- Covers a pocket compass when shut. Standing upright, it carries the front sight.
- Datum, lid shut: the compass's axis and the hinge axis, 33 mm behind it. The lid's rim is level with the hinge axis.
- It goes over a Ø59.4 ring, whose top is 3.5 mm above the hinge axis, and the ring's glass, whose top is 3.1 mm above it.
- In front a prism unit 16 mm wide passes out through the wall. At 45° from the hinge a bracket 7 mm wide does the same, rising 3.9 mm.
- The hinge's knuckles take 24 mm of the rim.
- The sight glass is Ø37.2 × 1.5. Its frame and screws stand 4.2 mm above the sheet, with the screws 20.6 mm either side of centre. Sight lines pass 15.5 to 20 mm from the hinge axis.
- A sighting tab is fixed at the front; 30 N may press its tip, 85 mm from the hinge axis.
- At most 17 mm above the hinge axis. 3,000 a year.

A thin, even cup with holes is a drawing job. I use half-hard brass strip, 1.2 mm thick, which solders to the hinge and isn't magnetic. At Ø63 outside, the bore is 60.6 mm and clears the ring by 0.6 mm a side.

The depth comes from the stack inside: 10.5 − 1.2 − 4.2 − 3.1 leaves 2 mm between frame screws and glass. The top is flat out to a radius of about 21 mm, so the glass lies flat and the frame's screws stand square. From there it slopes 16° to the wall. The window is Ø35.4, so its lower edge lies 15.3 mm from the hinge axis, just under the lowest sight line.

The cup is drawn in two steps and stress-relieved, and the holes come afterwards so that drawing can't distort them. The wall is then milled: a 17 mm gap for the prism unit, a 10 mm notch for the bracket and 24.4 mm for the hinge. A shallow groove on the sight line takes luminous paint.

CAD program (CadQuery, mm):

```python
"""Lid. It stands on its outer face, the tab toward +y."""

from math import cos, radians, sin, sqrt, tan
import cadquery as cq

SOLDER_GAP = 0.05
CLAMP_ANGLE = 45
HINGE_Z = 23
HINGE_L = 24
LEAF_GAP = 2.3
LEAF_PIN_D = 1.5
LID_PIN_Z = 18.8
LID_D, LID_H, LID_T = 63, 10.5, 1.2  # half-hard strip
LID_CORNER, LID_FLAT, LID_SLOPE = 1.3, 22, 16
WINDOW_D = 35.4
FRAME_SCREW_X = 20.6
BUSH_D = 3
THREAD_HOLE_D, THREAD_HOLE_Y = 1.2, 20.5  # for a thread, should the glass break
GAP_W, TONGUE_W, TONGUE_Y, RELIEF_Y = 17, 14.6, 28.6, 26.6
NOTCH_W, NOTCH_DEEP = 10, 5.4
RIVET_D = 1.5
RIVET_X, RIVET_UP = 3.7, 4.6
SIGHT_R = 0.75
SIGHT_DEEP = 0.3
LID_SIGHT = (0.8, 5.2)
LID_R = LID_D / 2
CROWN = cq.Location((0, LID_FLAT, 0), (LID_SLOPE, 0, 0))  # the tab's seat on the lid; its y runs up the slope


def radial(angle, r, z):
    """A place on a round wall, with its z pointing outward."""
    x, y = cos(radians(angle)), sin(radians(angle))
    return cq.Plane(origin=(r * x, r * y, z), xDir=(0, 0, -1), normal=(x, y, 0))


def arc_point(center, r, angle):
    """A point on an arc of the cup's section, its angle counted from straight down."""
    a = radians(angle)
    return center[0] + r * sin(a), center[1] - r * cos(a)


def cup(d, high, wall, corner, flat, slope):
    """A drawn cup that stands on z = 0; its bottom is flat to a radius, and rises from there."""
    s = radians(slope)
    bend_r, corner_r = 4 * wall, corner + wall
    bend = (flat - bend_r * tan(s / 2), bend_r)
    turn_x = d / 2 - corner_r
    turn = (turn_x, (turn_x - flat) * tan(s) + corner_r / cos(s))
    bend_in, corner_in = bend_r - wall, corner
    return (
        cq.Workplane("XZ")
        .moveTo(0, 0)
        .lineTo(*arc_point(bend, bend_r, 0))
        .threePointArc(arc_point(bend, bend_r, slope / 2), arc_point(bend, bend_r, slope))
        .lineTo(*arc_point(turn, corner_r, slope))
        .threePointArc(arc_point(turn, corner_r, (slope + 90) / 2), arc_point(turn, corner_r, 90))
        .lineTo(d / 2, high)
        .lineTo(d / 2 - wall, high)
        .lineTo(*arc_point(turn, corner_in, 90))
        .threePointArc(arc_point(turn, corner_in, (slope + 90) / 2), arc_point(turn, corner_in, slope))
        .lineTo(*arc_point(bend, bend_in, slope))
        .threePointArc(arc_point(bend, bend_in, slope / 2), arc_point(bend, bend_in, 0))
        .lineTo(0, wall)
        .close()
        .revolve(360, (0, 0, 0), (0, 1, 0))
    )


LID_FORM = LID_D, LID_H, LID_T, LID_CORNER, LID_FLAT, LID_SLOPE
LID_NOTCHES = ((-90, HINGE_L + 0.4, LEAF_GAP + 0.1), (-CLAMP_ANGLE, NOTCH_W, NOTCH_DEEP))
LEAF_HOLE, BUSH_HOLE = LEAF_PIN_D + SOLDER_GAP, BUSH_D + 2 * SOLDER_GAP
FRAME_HOLES = [(-FRAME_SCREW_X, 0), (FRAME_SCREW_X, 0)]


def sight_line(start, end):
    """The room of a round groove along y, in a face on z = 0."""
    m = SIGHT_R * sqrt(0.5)
    return (
        cq.Workplane("XY")
        .moveTo(0, start - SIGHT_R)
        .threePointArc((m, start - m), (SIGHT_R, start))
        .lineTo(SIGHT_R, end)
        .threePointArc((m, end + m), (0, end + SIGHT_R))
        .close()
        .revolve(360, (0, 0, 0), (0, 1, 0))
        .translate((0, 0, SIGHT_R - SIGHT_DEEP))
    )


window = cq.Workplane("XY").circle(WINDOW_D / 2).extrude(LID_H)
relief = cq.Workplane("XY", origin=(0, RELIEF_Y, 0))
tongue = relief.box(TONGUE_W, TONGUE_Y - RELIEF_Y, LID_H, centered=(True, False, False), combine=False)
gap = relief.box(GAP_W, LID_R, LID_H, centered=(True, False, False), combine=False).cut(tongue)
frame_holes = cq.Workplane("XY").pushPoints(FRAME_HOLES).circle(BUSH_HOLE / 2).extrude(LID_H)
thread_holes = (
    cq.Workplane("XY")
    .pushPoints([(0, -THREAD_HOLE_Y), (0, THREAD_HOLE_Y)])
    .circle(THREAD_HOLE_D / 2)
    .extrude(LID_H)
)

lid = cup(*LID_FORM).cut(window).cut(gap).cut(frame_holes).cut(thread_holes)

for angle, wide, deep in LID_NOTCHES:
    lid = lid.cut(cq.Workplane(radial(angle, LID_R, LID_H)).box(2 * deep, wide, 10))

leaf_hole = (
    cq.Workplane(radial(270, LID_R, LID_PIN_Z - HINGE_Z + LID_H))
    .circle(LEAF_HOLE / 2)
    .extrude(2 * LID_T, both=True)
)
rivet_holes = (
    cq.Workplane(cq.Plane(CROWN))
    .pushPoints([(-RIVET_X, RIVET_UP), (RIVET_X, RIVET_UP)])
    .circle(RIVET_D / 2 + 0.05)
    .extrude(2 * LID_T, both=True)
)
sight = cq.Workplane(obj=sight_line(*LID_SIGHT).val().moved(CROWN * cq.Location((0, 0, LID_T))))

result = lid.cut(leaf_hole).cut(rivet_holes).cut(sight)
```
